The turret carries a water cannon's tilt axis and leads the water up to it. It turns on a vertical spindle.

Datum: centre of the foot, z up, x right.
- Foot: 80 mm pilot, 7.5 long, with an 80 x 3 O-ring round its root; six M6 on a 102 mm circle, the first at 30°.
- Tilt axis: along x at z = 134. An 80 mm spindle passes through, with a 100 x 80 x 10 bearing at each end, 2 mm proud of the faces at x = −70 and x = 40.
- Two seal rings, 92 mm outside and 14 long, start 12 mm inside each face. Water enters the spindle between them.
- Gear housing on the left face: six M8 on a 114 mm circle, the first straight ahead of the tilt axis (+y).
- A pipe swings past the right face; keep clear of it. The screw heads on its flange reach in to x = 43, up to 56 mm from the tilt axis.

Flow is 40 L/s at 0.8 MPa, tested at 2.4. The recoil is 1.6 kN through the tilt axis. Leaks must not reach the bearings. 100 a year.

A curved water passage that meets a crosswise barrel can't be milled from a block, so this is a sand casting in A356 on a core. One pattern serves 100 a year.

The passage is 66 mm, which keeps 40 L/s at 11.7 m/s. It leans 15 mm to the left as it rises, and so opens midway between the seal rings.

The barrel is cored at 78 mm and bored out to 86 in the middle. Each end is then bored to 92 for the seal ring and to 100 for the bearing, 8 mm deep. At 2.4 MPa the middle sees about 2.4 × 43 / 15 = 7 MPa, and the edge of the passage's opening about three times that, 21 MPa. A356 bears several times more, so casting and threads set the walls, not strength.

Between each seal and its bearing a 4 mm space collects leaks, and a 3 mm hole drains it from its lowest point, down and back at 60° from the vertical. A hole square to the barrel, 42° round so as to pass the column, would let about 11 mm of water stand against the bearing before any ran out. At 60° the holes clear the water passage by about 10 mm and the M8 threads by over 5 mm. The right one runs nearly 40 mm through the column's wall. Both come out on slanting faces, so a small flat, which isn't drawn, is milled for the drill first. The left end swells to 132 mm for the M8 threads. The right end is spot-faced, so that the pipe swings clear.

The part in FreeCAD (millimetres):

```python
"""Turret."""

import FreeCAD as App
import Part
from FreeCAD import Vector
from math import cos, radians, sin


def ring(count, circle, start=0, about=(0, 0)):
    """Places on a bolt circle."""
    return [(about[0] + circle / 2 * cos(radians(start + 360 * k / count)), about[1] + circle / 2 * sin(radians(start + 360 * k / count))) for k in range(count)]


def under(z):
    return App.Placement(Vector(0, 0, z), App.Rotation(Vector(1, 0, 0), 180))


SIDES = (1, -1)  # right, left
COARSE = {3: 0.5, 4: 0.7, 5: 0.8, 6: 1, 8: 1.25, 10: 1.5, 12: 1.75, 16: 2}
SWIVEL_BEARING = (80, 100, 10)
TIGHT = 0.012  # of a k5 journal in its ring, or a ring in an N7 seat
BORE = 66
JOINT_BOLTS = ring(6, 102, 30)
PILOT_D = 80
SOCKET_L = 8
GLAND_W = 4
GLAND_H = 2.4
GEAR_BOLTS = ring(6, 114)
TURRET_Z, TILT_Z = 724, 858
BARREL_D, BARREL_FLANGE, BARREL_X, BARREL_L, BARREL_SEAT = 116, 132, -15, 110, 8
LINER_D, LINER_L, BARREL_ROOM = 92, 14, 86  # the tilt seals run in two liners, and pass free over the port between them
WEEP_D, WEEP_ROOM, WEEP_LEAN, WEEP_REACH = 3, 4, 60, 50  # what passes a water seal runs out at the lowest point, before it reaches a bearing
COLUMN = [(0, 0, 59), (16, 0, 58), (40, -2, 52), (75, -7, 49), (110, -13, 50), (TILT_Z - TURRET_Z, BARREL_X, 51)]  # height, lean, radius
COLUMN_CORE = [(0, 0), (16, 0), (50, -7), (90, BARREL_X), (TILT_Z - TURRET_Z, BARREL_X)]  # it opens midway between the liners


def offset(face, distance):
    """A face moved along its normal."""
    return face * App.Placement(Vector(0, 0, distance), App.Rotation())


def pocket(face, d, depth, spots=((0, 0),)):
    """Round, flat-bottomed pockets down from a face."""
    return [Part.makeCylinder(d / 2, depth, Vector(x, y, -depth)).transformed(face.toMatrix()) for x, y in spots]


def drill(face, spots, d, depth, kind="plain"):
    """A pattern of holes. A blind thread's core hole runs three pitches deeper."""
    holes = pocket(face, d, depth, spots)
    if kind == "blind tapped":
        holes += pocket(face, d - COARSE[d], depth + 3 * COARSE[d], spots)
    return holes


def lead_in(face, d, chamfer):
    """The chamfer at the mouth of a bore."""
    return [Part.makeCone(d / 2, d / 2 + chamfer, chamfer, Vector(0, 0, -chamfer)).transformed(face.toMatrix())]


def joint_socket(face):
    """The pilot's bore and the O-ring's room in a casting's flange."""
    return pocket(face, PILOT_D, SOCKET_L) + pocket(face, PILOT_D + 2 * GLAND_H, GLAND_W)


SWIVEL_SEAT = SWIVEL_BEARING[1] - TIGHT
BEARING_RELIEF = (LINER_D, BARREL_SEAT + WEEP_ROOM)


def barrel_face(side):
    """The end of the turret's barrel: 1 right, -1 left."""
    return App.Placement(
        Vector(BARREL_X + side * BARREL_L / 2, 0, TILT_Z - TURRET_Z),
        App.Rotation(Vector(0, 1, 0), Vector(0, 0, side), Vector(side, 0, 0), "ZXY"),
    )


BARREL_CORE = 78
WEEP_WAY = App.Rotation(Vector(1, 0, 0), -WEEP_LEAN).multVec(Vector(0, 0, -1))  # down and back, past the water passage and the M8 threads
TURRET_WEEPS = [
    App.Placement(
        offset(barrel_face(s), -BARREL_SEAT - WEEP_ROOM / 2).Base + Vector(0, 0, -LINER_D / 2) + WEEP_WAY * WEEP_REACH,
        App.Rotation(Vector(0, 0, 1), WEEP_WAY),
    )
    for s in SIDES
]  # each from outside the casting to just past the lowest point of its leak space


def rounds(rows):
    return [Part.Wire(Part.makeCircle(r, Vector(x, 0, z))).rotated(Vector(x, 0, z), Vector(0, 0, 1), 180) for z, x, r in rows]


def make_turret_outside():
    """The pattern has wax fillets of R3 in its inside corners"""
    column = Part.makeLoft(rounds(COLUMN), True, False, False, 8)
    start, along = barrel_face(-1).Base, Vector(1, 0, 0)
    flange = Part.makeCylinder(BARREL_FLANGE / 2, 23, start, along)
    neck = Part.makeCone(BARREL_FLANGE / 2, BARREL_D / 2 + 1, 6, start + along * 23, along)
    barrel = Part.makeCone(BARREL_D / 2 + 1, BARREL_D / 2, BARREL_L - 29, start + along * 29, along)
    barrel = flange.multiFuse([neck, barrel]).removeSplitter()
    return column.fuse(barrel).removeSplitter()


def make_turret_core(past):
    column = Part.makeLoft(rounds([(z, x, BORE / 2) for z, x in COLUMN_CORE]), True, False, False, 8)
    barrel = pocket(offset(barrel_face(1), past), BARREL_CORE, BARREL_L + 2 * past)
    foot = Part.makeCylinder(BORE / 2, past, Vector(0, 0, -past))
    return [column, foot] + barrel


cuts = make_turret_core(1)
cuts += pocket(offset(barrel_face(1), 5), BARREL_D + 1, 5)  # spot face
cuts += pocket(barrel_face(1), BARREL_ROOM, BARREL_L)
for s in SIDES:
    cuts += pocket(barrel_face(s), LINER_D, BEARING_RELIEF[1] + LINER_L)
    cuts += pocket(barrel_face(s), SWIVEL_SEAT, BARREL_SEAT)
    cuts += lead_in(barrel_face(s), SWIVEL_SEAT, 0.5)
cuts += joint_socket(under(0))
cuts += drill(under(0), JOINT_BOLTS, 6, 12, "blind tapped")
cuts += drill(barrel_face(-1), GEAR_BOLTS, 8, 17, "blind tapped")
for weep in TURRET_WEEPS:
    cuts += drill(weep, [(0, 0)], WEEP_D, WEEP_REACH + 5)

part = make_turret_outside()
for tool in cuts:
    part = part.cut(tool)

result = part.removeSplitter()
Part.show(result)
```
